This part carries the cup and the lever's hinge of a hand juice press above its base. Datum: top face, middle of the rear edge.

- Cup: 97 mm body, hanging by a 105 mm rim, centred 79 mm forward. It pushes down with 573 N.
- Hinge brackets: feet on top, with 4 mm rivets 12 mm forward at ±23.5 and ±41 mm. They pull up with 423 N in all.
- Front posts: 20 mm tubes, 144 mm long, with M5 threads, at ±74.5 mm and 139 mm forward.
- Base: rivet holes 9 mm forward at 0 and ±71 mm.

Nothing else supports the rear, where the base must hold against a pull of about 140 N. A 124 mm bowl enters between the posts. Expect juice splashes and daily wiping. Quantity: 30,000 a year.

Since the rear is pulled upward, it needs a tie to the base rather than a prop. I bend the sheet down into a full-width wall and forward again into a 17 mm tab with three rivet holes. Deck, wall and tab are one blank of 1.5 mm S355, so no joint sits beside the hinge.

The top is 175 × 152 mm. A 98 mm hole gives the cup 0.5 mm all round and leaves its rim on solid sheet. That leaves strips of only 38.5 mm beside the hole, so the edges of deck and wall are folded to 7.5 mm to stiffen them. The folds stop short of the front corners, which are rounded over the posts.

A compound die pierces and blanks it. Edges and tab are folded first and the main bend last, then it is powder coated. The strength margin is thin and has to be tested.

CAD program (FreeCAD, mm):

```python
"""Deck. Deck, rear wall and its tab, from one blank. Origin: top face, middle of the rear edge."""

import FreeCAD as App
import Part
from FreeCAD import Vector

DECK_T = 1.5
BEND_R = 1.5  # inside radius of the bends
DECK_BEND = BEND_R + DECK_T  # outside radius
SEAM, CORNER_R = 0.3, 1.5  # gap where two flanges meet; corners of flanges
TUBE_D = 20
RIVET_HOLE = 4.3
SCREW_HOLE = 5.5
WIDTH = 175
DECK_L, DECK_EDGE, POST_L = 152, 7.5, 144
POST_IN = DECK_BEND + TUBE_D / 2
POSTS = [(side * (WIDTH / 2 - POST_IN), POST_IN - DECK_L) for side in (1, -1)]
TAB_W, TAB_RIVET_Y = 17, -9
TAB_RIVETS = [(x, TAB_RIVET_Y) for x in (71, 0, -71)]
WALL_H = POST_L + DECK_T
HINGE_Y = -12
PIN_AT = 67
BRACKET_RIVETS = (23.5, 41)
CUP_Y = HINGE_Y - PIN_AT
CUP_D = 97
DECK_HOLE = CUP_D + 1


def both_sides(half):
    """A symmetric outline from its +x half."""
    return half + [(-x, *rest) for x, *rest in reversed(half)]


DECK_HALF = WIDTH / 2 - DECK_BEND
MITRE = DECK_EDGE + SEAM
DECK_FRONT = both_sides([(WIDTH / 2 - POST_IN, DECK_BEND), (WIDTH / 2 - POST_IN, DECK_EDGE, CORNER_R / 2)])
DECK_SIDE = [(DECK_L - POST_IN, DECK_BEND), (DECK_L - POST_IN, DECK_EDGE, CORNER_R / 2), (MITRE, DECK_EDGE), (DECK_BEND + SEAM, DECK_BEND)]
WALL = both_sides([(DECK_HALF, DECK_BEND), (DECK_HALF, WALL_H - DECK_BEND)])
WALL_SIDE = [(WALL_H - DECK_BEND, DECK_BEND), (WALL_H - DECK_BEND, DECK_EDGE, CORNER_R), (MITRE, DECK_EDGE), (DECK_BEND + SEAM, DECK_BEND)]
WALL_TAB = both_sides([(DECK_HALF, DECK_BEND), (DECK_HALF, TAB_W, CORNER_R)])
DECK_RIVETS = [(side * x, HINGE_Y) for side in (1, -1) for x in BRACKET_RIVETS]
DECK_HOLES = [(0, CUP_Y, DECK_HOLE)] + [(*at, SCREW_HOLE) for at in POSTS] + [(*at, RIVET_HOLE) for at in DECK_RIVETS]
TAB_HOLES = [(x, -y, RIVET_HOLE) for x, y in TAB_RIVETS]


def plate(corners, holes=()):
    """A sheet on the XY plane from corners (x, y) or (x, y, radius), with round holes."""
    points = [Vector(x, y, 0) for x, y, *_ in corners]
    sheet = Part.Face(Part.makePolygon(points + points[:1])).extrude(Vector(0, 0, DECK_T))
    for x, y, *radius in corners:
        if radius:
            middle = Vector(x, y, DECK_T / 2)
            edges = [edge for edge in sheet.Edges if edge.CenterOfMass.isEqual(middle, 1e-4)]
            sheet = sheet.makeFillet(radius[0], edges)
    for x, y, d in holes:
        sheet = sheet.cut(Part.makeCylinder(d / 2, DECK_T, Vector(x, y, 0)))
    return sheet


def flange(corner, along, inward, corners, holes=()):
    """A right-angle bend and the flange beyond it. The two outer faces, run on, would meet at corner."""
    along, inward = Vector(*along), Vector(*inward)
    start, end = corners[0][0], corners[-1][0]
    section = [(start, 0), (end, 0), (end, DECK_T), (start, DECK_T), (start, 0)]
    profile = Part.Face(Part.makePolygon([Vector(x, DECK_BEND, z) for x, z in section]))
    bend = profile.revolve(Vector(0, DECK_BEND, DECK_BEND), Vector(-1, 0, 0), 90)
    shape = plate(corners, holes).fuse(bend)
    shape.Placement = App.Placement(Vector(*corner), App.Rotation(along, inward.cross(along), inward))
    return shape


deck = plate(both_sides([(DECK_HALF, DECK_BEND - DECK_L, TUBE_D / 2), (DECK_HALF, -DECK_BEND)]), DECK_HOLES)
deck = deck.translated(Vector(0, 0, -DECK_T))
flanges = [
    flange((0, -DECK_L, 0), (1, 0, 0), (0, 1, 0), DECK_FRONT),
    flange((0, 0, 0), (-1, 0, 0), (0, -1, 0), WALL),
    flange((0, 0, -WALL_H), (-1, 0, 0), (0, 0, 1), WALL_TAB, TAB_HOLES),
]
deck_side = flange((-WIDTH / 2, 0, 0), (0, -1, 0), (1, 0, 0), DECK_SIDE)
wall_side = flange((WIDTH / 2, 0, 0), (0, 0, -1), (-1, 0, 0), WALL_SIDE)
edges = Part.makeCompound([deck_side, wall_side])
flanges += edges.Solids + edges.mirror(Vector(0, 0, 0), Vector(1, 0, 0)).Solids

result = deck.multiFuse(flanges).removeSplitter()
Part.show(result)
```
